Left end piece of a mower's floating bumper. Datum: the centre of the bumper's arc, at ground level; x right, y forward, z up, mm.

- It continues the front piece, whose wall has an outer radius of 263 and stands from z 55 to 108. The joint is 60 degrees left of straight ahead. Cover at least to 70 degrees.
- Two bosses of the front piece, for 3.5 screws, end at z 70, at (-193, 143) and (-201, 131).
- A fixed post, 7.5 across, stands at (-217, 85). A 25 washer under it, at z 77.5, carries this piece but must not guide it.
- The mower's floor is at z 81.
- The bumper slides 15 rearward, or swings 2.65 degrees each way about (0, 229).
- A spring and two switches resist with up to about 42 N.
- Knocks, sun, rain; 10,000 a year.

The piece takes knocks all season, so it is moulded in tough PC-ABS. The grade must be black and UV-stabilised, because plain PC-ABS turns brittle in the sun. Its wall runs on to 77 degrees. The wall is 3.4 mm thick at the flange and thins to 2.6 mm toward both edges, so it releases from a mould parted under the flange.

The flange is 3 mm thick and lies at z 77.7 to 80.7, between the washer and the mower's floor. A window in it, 18 mm wide, surrounds the post. The window is a slanted slot, because the post's path differs between sliding and swinging. At the end of either movement at least 1 mm stays free, so neither blow lands on the post.

A tab, 4 mm thick and 32 mm wide, steps down and reaches under the front piece's two bosses, where the screws come from below. A rib ties the tab to the wall. The wall's lower edge rises toward the tip, to z 75.

The model, in CadQuery:

```python
"""Left bumper."""

import cadquery as cq
from math import atan2, cos, degrees, hypot, radians, sin, tan

WALL, THIN_WALL = 3, 2.5
DRAFT, CORE_DRAFT = 1, 0.6  # degrees
MEDIUM = 3.5  # thread-forming screws
CLEAR = {MEDIUM: 4}
BASE_WALL = 4
BUMPER_Y, BUMPER_R, BUMPER_Z, BUMPER_TIP_Z, BUMPER_END = 145, 263, (55, 108), 75, 77
BUMPER_JOINT, BUMPER_SCREWS, BUMPER_SCREW_R, BUMPER_LAP_Z, BUMPER_TAB = 60, (53.5, 57), 240, 70, (34, 32)
BUMPER_WALL, BUMPER_LEAN = 3.4, 0.4
FLANGE_R = 221
FLANGE_Z = 77.7
WING_POST = (217, 230)
WING_WINDOW, WING_WINDOW_W = [(-5.5, -7.5), (4.5, 15.5)], 18  # its ends, from the post


def slope(angle):
    return tan(radians(angle))


def fin(start, end, root, tip, t=2):
    """A drafted rib along z between two points, t thick at its tip."""
    dx, dy = end[0] - start[0], end[1] - start[1]
    length, grow = hypot(dx, dy), 2 * abs(tip - root) * slope(CORE_DRAFT)
    return (
        cq.Workplane("XY", origin=((start[0] + end[0]) / 2, (start[1] + end[1]) / 2, tip))
        .transformed(rotate=(0, 0, degrees(atan2(dy, dx))))
        .rect(length, t)
        .workplane(offset=root - tip)
        .rect(length + grow, t + grow)
        .loft(ruled=True)
    )


def polar(radius, angle):
    return (radius * cos(radians(angle)), radius * sin(radians(angle)))


def shifted(points, at):
    return [(at[0] + x, at[1] + y) for x, y in points]


def bumper_section(start, end):
    """Wall and flange round the bumper's own centre, between two angles counted to the right from straight ahead."""
    low, top = BUMPER_Z
    z0, z1, r, inner, lean = FLANGE_Z, FLANGE_Z + WALL, BUMPER_R, BUMPER_R - BUMPER_WALL, BUMPER_LEAN
    profile = [(FLANGE_R, z0), (inner, z0), (inner + lean, low), (r - lean, low), (r, z0), (r - lean, top - 1), (r - 1.4, top), (inner + lean, top), (inner, z1), (FLANGE_R + 0.1, z1)]
    return (
        cq.Workplane("XZ")
        .polyline(profile)
        .close()
        .revolve(end - start, (0, 0, 0), (0, 1, 0))
        .rotate((0, 0, 0), (0, 0, 1), 90 - end)
    )


def bumper_screws():
    return [polar(BUMPER_SCREW_R, 90 - angle) for angle in BUMPER_SCREWS]


def bumper_end(angle, side):
    """What lies beyond a drafted end face at that angle."""
    plane = cq.Plane(cq.Vector(0, 0, FLANGE_Z), cq.Vector(*polar(side, -angle)), cq.Vector(*polar(side, 90 - angle)))
    back = -40 * slope(DRAFT)
    return (
        cq.Workplane(plane)
        .polyline([(0, 0), (back, 40), (30, 40), (30, -40), (back, -40)])
        .close()
        .extrude(side * 2 * BUMPER_R)
    )


def bumper_joint():
    """Upright at the right joint, on the circle of the screws: x runs on toward the tip, y up."""
    return cq.Plane(
        cq.Vector(*polar(BUMPER_SCREW_R, 90 - BUMPER_JOINT)),
        cq.Vector(*polar(1, -BUMPER_JOINT)),
        cq.Vector(*polar(-1, 90 - BUMPER_JOINT)),
    )


def make_right_bumper():
    bumper = (
        bumper_section(BUMPER_JOINT - 2, BUMPER_END + 2)
        .cut(bumper_end(BUMPER_JOINT + 0.05, -1))
        .cut(bumper_end(BUMPER_END, 1))
    )

    # The lower edge rises toward the tip
    start, tip = polar(BUMPER_R, 90 - BUMPER_JOINT - 4)[1], polar(BUMPER_R, 90 - BUMPER_END)[1]
    bumper = bumper.cut(
        cq.Workplane("YZ")
        .polyline([(start, BUMPER_Z[0] - 1), (tip + 3, BUMPER_TIP_Z), (tip - 9, BUMPER_TIP_Z), (tip - 9, BUMPER_Z[0] - 1)])
        .close()
        .extrude(BUMPER_R)
    )

    # A cranked tab reaches under the front bumper's bosses
    (length, width), t, low = BUMPER_TAB, BASE_WALL, BUMPER_LAP_Z - BASE_WALL
    bumper = bumper.union(
        cq.Workplane(bumper_joint())
        .polyline([(-length, low), (t / 2 - 0.3, low), (t / 2, FLANGE_Z), (0.2 - t / 2, FLANGE_Z), (-t / 2, BUMPER_LAP_Z), (-length, BUMPER_LAP_Z)])
        .close()
        .extrude(width / 2, both=True)
    )
    ends = [polar(r, 90 - BUMPER_JOINT - 0.5) for r in (BUMPER_SCREW_R + width / 2 - 3, BUMPER_R - 2)]
    bumper = bumper.union(fin(*ends, FLANGE_Z + 1, low + 0.5, THIN_WALL))  # ties it to the wall
    bumper = bumper.cut(
        cq.Workplane("XY", origin=(0, 0, BUMPER_LAP_Z))
        .pushPoints(bumper_screws())
        .circle(CLEAR[MEDIUM] / 2)
        .extrude(-(t + 1))
    )

    # A window leaves the wing free round its post, whose washer only carries it
    start, end = shifted(WING_WINDOW, (WING_POST[0], WING_POST[1] - BUMPER_Y))
    dx, dy = end[0] - start[0], end[1] - start[1]

    def window(width):
        return (
            cq.Workplane("XY", origin=((start[0] + end[0]) / 2, (start[1] + end[1]) / 2, FLANGE_Z))
            .slot2D(hypot(dx, dy) + width, width, degrees(atan2(dy, dx)))
            .extrude(WALL)
        )

    return bumper.union(window(WING_WINDOW_W + 8)).cut(window(WING_WINDOW_W))


result = make_right_bumper().mirror("YZ")
```
